Needed: a closure round the optics of a motor encoder that also holds the light source over the disc's track. Heights are from the bracket floor, z = 0, on the shaft's axis.

- It fits over a round base, 44 mm across and 1.8 mm thick, that lies on the floor. Glue holds the closure to that base.
- The main board, 43.4 mm across, lies at z = 8 to 9. It has a notch 8.4 mm wide, open to the rim from y = -9.8 outward, with inner corners of 1 mm radius.
- A 32 mm glass disc turns with its rear face at z = 5.1.
- The emitter stands at (0, -14) and shines toward the floor. Its can is 4.7 mm across, its lens ends 4.4 mm ahead of its flange, and the 5.4 mm flange seats at z = 10.
- The motor's cover leaves a room 49 mm across.
- Air up to 100 degrees C; yearly need 2,000.

The part is a thin ring with one precise seat, moulded in PBT-GF30 so that the emitter stays put when the motor is warm.

The ring is 10 mm high and covers everything from the floor to past the main board. Its bore is 44.25 mm at the floor, an easy fit over the base. The wall grows from 1 mm there to 1.2 mm at the rear. With that taper the whole ring lies in one half of the mould, parts on its rear rim and leaves no seam on the wall.

The emitter's seat is a block 7.6 mm wide that reaches inward through the board's notch with 0.4 mm to spare on each side and 0.15 mm at the notch's rounded corners. It is 4 mm deep, from z = 10 to 6, so it guides the can well and still clears the disc by 0.9 mm. The hole is 4.75 mm, 0.05 over the can, with 1.4 mm of plastic round it. The lens then ends 0.5 mm from the glass.

The model, in CadQuery:

```python
"""Dust ring. Closes the gap between base and main board, and carries the emitter's seat."""

from math import radians, tan
import cadquery as cq

SLIP = 0.05  # a spigot is so much under its bore
MOULDED_PLAY = 0.25  # between a moulding and what it takes
BASE_D = 44
TRACK_R = 14
DUST_RING_H = 10
DUST_RING_T = 1
DUST_DRAFT = 0.6
SEAT_W = 7.6
SEAT_H = 4
SEAT_EDGE = 10.2
LED_D = 4.7


def half_section(points):
    """A closed outline of (diameter, z) points, to revolve about z."""
    return cq.Workplane("XZ").polyline([(d / 2, z) for d, z in points]).close()


lean = 2 * DUST_RING_H * tan(radians(DUST_DRAFT))
inside = BASE_D + MOULDED_PLAY
outside = inside + 2 * DUST_RING_T
ring = half_section(
    [(inside, 0), (outside, 0), (outside + lean, DUST_RING_H), (inside - lean, DUST_RING_H)]
).revolve(360, (0, 0, 0), (0, 1, 0))

seat_l = (BASE_D + DUST_RING_T) / 2 - SEAT_EDGE
seat_lean = 2 * SEAT_H * tan(radians(DUST_DRAFT))
seat = (
    cq.Workplane("XY", origin=(0, -SEAT_EDGE - seat_l / 2, DUST_RING_H - SEAT_H))
    .rect(SEAT_W - seat_lean, seat_l - seat_lean)
    .workplane(offset=SEAT_H)
    .rect(SEAT_W, seat_l)
    .loft(ruled=True)
)

led_bore = (
    cq.Workplane("XY", origin=(0, -TRACK_R, DUST_RING_H))
    .circle((LED_D + SLIP) / 2)
    .extrude(-SEAT_H)
)

result = ring.union(seat).cut(led_bore)
```
